In a hollow steering unit, two cables pass through the middle of a reducer whose input shaft spins at up to 1,500 rpm. This part keeps them off that shaft. It turns with the slow output and carries the output's angle up to an encoder.

Heights from the part's lower end:
- 0 to 30 mm: bonded into the output spindle, bore 17.04 mm.
- 90 to 146 mm: passes through the spinning parts, free bore 21 mm.
- 173 to 178 mm: inner ring of a 6803 bearing, bore 17 mm.
- 186 to 193 mm: encoder ring, bore 17.04 mm, bonded on.
- Inside: cables of 6.5 and 5 mm side by side, and a potted bushing of 13.9 mm diameter near the lower end.

Torque is only bearing and cable drag. The unit works from -20 to 40 °C. We need 300 a year.

Everything that sits on this part has a 17 mm bore, so one plain outside diameter does for spindle, bearing and encoder. It is Ø17 over its whole 194 mm, with no shoulders, so the bearing and the ring go on from the top.

That leaves 2 mm all round to the spinning bore. Inside, Ø14 takes both cables, 11.5 mm together, and the 13.9 mm bushing. The wall is 1.5 mm, which is plenty for the small torque.

I cut it from stainless 304 pipe, which does not rust inside a unit that stays closed for years. A pipe's own bore can be some tenths of a millimetre out, and the bushing has only 0.1 mm to spare. So I take pipe with a bore of about 13 mm, and bore and ream it to Ø14 H8 from both ends. The ends are faced on the lathe, with a 0.5 mm chamfer outside to lead the rings on. Both edges of the bore get a 0.5 mm radius in the same setting, since the cables twist against the top one whenever the unit steers, and a sharp edge can cut their insulation. The outside is then ground centreless, which suits a part without steps: one pass gives the bearing its seat and keeps the encoder ring running true to the spindle.

CAD program (CadQuery, mm):

```python
"""Cable tube. Shields the cables from the spinning input shaft, and brings the output's angle up to the encoder.
z = 0 lies 61 above the tube's lower end."""

import cadquery as cq

UNIT_RISE = 67
SPINDLE_Z = -61
TUBE_D = 17
TUBE_BORE = 14
TUBE_TOP = 66

tube = (
    cq.Workplane("XY", origin=(0, 0, SPINDLE_Z))
    .circle(TUBE_D / 2)
    .circle(TUBE_BORE / 2)
    .extrude(UNIT_RISE + TUBE_TOP - SPINDLE_Z)
    .edges("%CIRCLE")
    .edges(cq.selectors.RadiusNthSelector(-1))
    .chamfer(0.5)
    # the bore's edges are rounded, since the cables twist against the top one
    .edges("%CIRCLE")
    .edges(cq.selectors.RadiusNthSelector(0))
    .fillet(0.5)
)

result = tube
```
